Cold vapour leaving a freezer's evaporator has to chill the incoming liquid on its way to the compressor, through at least 5 m of contact with a 3.2 mm tube soldered alongside, all within the foam of the back wall. With x from the centreline, y from the door's face and z from the ground, the part starts in a brazed socket at (−194.7, 531, 310) on 7.94 mm tube and ends pointing down at (245.7, 565, 145), inside a 9.5 mm pipe of 8.0 bore, after passing a grommet at z = 252. Free space is y = 522 to 580 and z up to 795; a 10 mm sleeve crosses it at x = −82.5, z = 717, and foam is injected from behind at x = 0, z = 500 through a 20 mm hole. Idle pressure is 12 bar; 2,000 a year.

Five metres of contact in a wall half a metre wide means a serpentine. Soft copper tube, 7.94 × 0.7, conducts well and takes solder along its side. It is bent as one piece of about 5.9 m, so no joint is buried between its ends.

Twelve upright rows stand 44 apart and mostly run from z = 340 to 780. With bends of radius 16, a 12 mm straight is left in each turn for the bender's clamp. About 5.6 m lies beside the liquid tube.

The serpentine's plane is turned by 2.5°: its cold end lies at y = 544, near the cold chamber, and its warm end at y = 565, farther out. The rows are placed so that the sleeve passes between two of them with over 11 mm on each side, and the foam's jet enters between two others. The last row runs straight down through the grommet to the compressor's pipe.

CAD program (build123d, mm):

```python
"""Return leg."""

from itertools import pairwise
from build123d import *

SKIN = 0.61
FRONT = 50
ROOM_X, ROOM_LOW, ROOM_TOP, ROOM_BACK, STEP_Y, STEP_Z = 215, 103, 728, 513, 293, 333
BREAKER_T = 2.5
LINER_Y = FRONT + SKIN + BREAKER_T
EVAPORATOR = (7.938, 0.7, 16)
FRAME_LOOP = (4.8, 0.75, 10)
COIL_OFF = SKIN + EVAPORATOR[0] / 2
COIL_X, COIL_Y, COIL_Z = ROOM_X + COIL_OFF, ROOM_BACK + COIL_OFF, ROOM_TOP + COIL_OFF
COIL_FLOOR, COIL_STEP, COIL_LEDGE = ROOM_LOW - COIL_OFF, STEP_Y + COIL_OFF, STEP_Z - COIL_OFF
RUNS, RUN_TOP, RUN_MID, RUN_LOW = (135, 215, 295, 375, 455), 690, 380, 140
FLOOR_RUNS, FLOOR_ENDS, STEP_RUNS, STEP_IN, STEP_OUT = range(160, -141, -60), (265, 115), (300, 245, RUN_LOW), -190, 190
FRAME_X = 268
FRAME_Y = LINER_Y + FRAME_LOOP[0] / 2
EXCHANGER_Y, EXCHANGER_SLANT, EXCHANGER_PITCH, EXCHANGER_ROWS, EXCHANGER_IN, EXCHANGER_ENDS = 510, 2.5, 44, 12, 310, (780, 340)
CUT = Mode.SUBTRACT


def serpentine(runs, ends):
    """Corners of a tube that goes along each run from one end to the next."""
    return [(run, end) for run, pair in zip(runs, pairwise(ends)) for end in pair]


def slanted(*point):
    """A point measured from (FRAME_X, FRAME_Y) on axes turned about z; the slant brings the serpentine's cold end nearer to the cold chamber."""
    return tuple((Pos(FRAME_X, FRAME_Y) * Rot(0, 0, EXCHANGER_SLANT) * Pos(point)).position)


EXCHANGER = serpentine([k * EXCHANGER_PITCH for k in range(1 - EXCHANGER_ROWS, 1)], [EXCHANGER_IN, *EXCHANGER_ENDS * EXCHANGER_ROWS])[:-1]
RETURN_AT = slanted(0, EXCHANGER_Y, 145)
COLD_END = slanted(EXCHANGER[0][0], EXCHANGER_Y, EXCHANGER_IN)
EVAPORATOR_PATH = [
    *[(-COIL_X, y, z) for y, z in serpentine(RUNS[::-1], (RUN_MID, RUN_TOP, RUN_MID, RUN_TOP, RUN_LOW, COIL_Z))],
    *[(x, y, COIL_Z) for y, x in serpentine(RUNS[1:4], (-COIL_X, 170, -170, COIL_X))],
    (COIL_X, RUNS[0], COIL_Z), (COIL_X, RUNS[0], COIL_FLOOR), (COIL_X, FLOOR_ENDS[0], COIL_FLOOR),
    *[(x, y, COIL_FLOOR) for x, y in serpentine(FLOOR_RUNS, (*FLOOR_ENDS * 3, COIL_STEP))], (STEP_IN, COIL_STEP, COIL_FLOOR),
    *[(x, COIL_STEP, z) for z, x in serpentine(STEP_RUNS, (STEP_IN, 170, -140, COIL_X))], (COIL_X, COIL_STEP, STEP_OUT),
    *[(COIL_X, y, z) for y, z in serpentine(RUNS[1:], (STEP_OUT, RUN_TOP, RUN_MID, RUN_TOP, COIL_LEDGE))], (COIL_X, COIL_Y, COIL_LEDGE),
    *[(x, COIL_Y, z) for x, z in serpentine((150, 50, -50, -150), (COIL_LEDGE, RUN_TOP, RUN_MID, RUN_TOP, EXCHANGER_IN))],
    *[slanted(x, EXCHANGER_Y, z) for x, z in EXCHANGER], RETURN_AT]
SPLICES = [EVAPORATOR_PATH.index(p) for p in ((COIL_X, RUNS[0], COIL_Z), (COIL_X, COIL_Y, COIL_LEDGE), COLD_END)]
COLD_WAY = (Vector(COLD_END) - Vector(EVAPORATOR_PATH[SPLICES[2] - 1])).normalized()
COUPLINGS = [(COIL_X, 255, COIL_Z), (COIL_X, 486, COIL_LEDGE), tuple(Vector(COLD_END) - 45 * COLD_WAY)]
RETURN_LEG = [COUPLINGS[2], *EVAPORATOR_PATH[SPLICES[2]:]]


def pipe(corners, d, wall, radius, square=False):
    with BuildPart() as part:
        with BuildLine() as path:
            FilletPolyline(*corners, radius=radius)
        with BuildSketch(Plane(corners[0], z_dir=Vector(corners[1]) - Vector(corners[0]))):
            if square:
                Rectangle(d, d)
            else:
                Circle(d / 2)
            if wall:
                Circle(d / 2 - wall, mode=CUT)
        sweep(path=path.line)
    return part.part


result = pipe(RETURN_LEG, *EVAPORATOR)
```
